Design one pin for all the heavy fork joints in a forging manipulator's lifting gear: both ends of two lift cylinders and both ends of two tie links.

Each fork has two 40 mm plates, 110 mm apart, reamed to 100 mm. At the cylinders' feet the outer plate is 50 mm thick and lies against a closed wall. The cylinder's eye or the link's bush fills the gap and turns through up to 35° with every lift. A lift cylinder at its relief pressure loads its pins with 503 kN. The worst load is 1030 kN, on a tie link's pins at the top of the lift: there a tilt cylinder at its relief pressure pushes on the rear lever with 503 kN, 1224 mm from the lever's pivot, and only the link, 597 mm from that pivot, holds the lever. On the fork's inner face there are two M16 threads, 100 mm apart, on a line 63 mm from the pin's axis. In operation, 35 mm are free in front of that face.

The pin must neither turn nor creep out, and must come out for service from that side. Scale and grease are everywhere. That makes 48 a year.

One size for eight places keeps the lathe set up and the spares simple. The pin is turned from 42CrMo4, induction-hardened and ground to 99.9 mm, which leaves 0.1 mm in the reamed plates.

At 1030 kN, each of the two shear planes carries 66 MPa. With the load spread over the 110 mm gap and the plates' middles 75 mm from the centre, bending is 515 kN x 47.5 mm = 24.5 kN m, or 250 MPa. Quenched and tempered, 42CrMo4 of this size yields at 550 MPa or more, so the steel takes that twice over.

The pin reaches 190 mm into the fork, so at the cylinders' feet it ends 10 mm short of the wall, and it stands 28 mm proud of the inner face. In the proud part a slot, 12.8 mm wide and about 12 mm deep, takes a 12 mm keeper plate screwed to the two M16 threads. The plate stops both turning and creeping, and the proud end gives a grip for pulling the pin. Chamfers of 2 mm lead it in.

The model, in FreeCAD:

```python
"""Lever pin."""

import FreeCAD as App
import Part
from FreeCAD import Vector

PLAY = 0.1
LEAD_IN = 2
KEEPER_T = 12
KEEPER_BITE = 12
PIN_PROUD, KEEPER_PLAY = 28, 0.4
LEVER_T = 40
LEVER_GAP = 110
LEVER_PIN = 100
LEVER_W = 2 * LEVER_T + LEVER_GAP

d = LEVER_PIN
grip = LEVER_W

pin = Part.makeCylinder((d - PLAY) / 2, grip + PIN_PROUD, Vector(0, 0, -grip))
pin = pin.makeChamfer(LEAD_IN, [e for e in pin.Edges if isinstance(e.Curve, Part.Circle)])

keeper_slot = Part.makeBox(
    d, d, KEEPER_T + 2 * KEEPER_PLAY,
    Vector(d / 2 - KEEPER_BITE - KEEPER_PLAY, -d / 2, -KEEPER_PLAY),
)

result = pin.cut(keeper_slot)
Part.show(result)
```
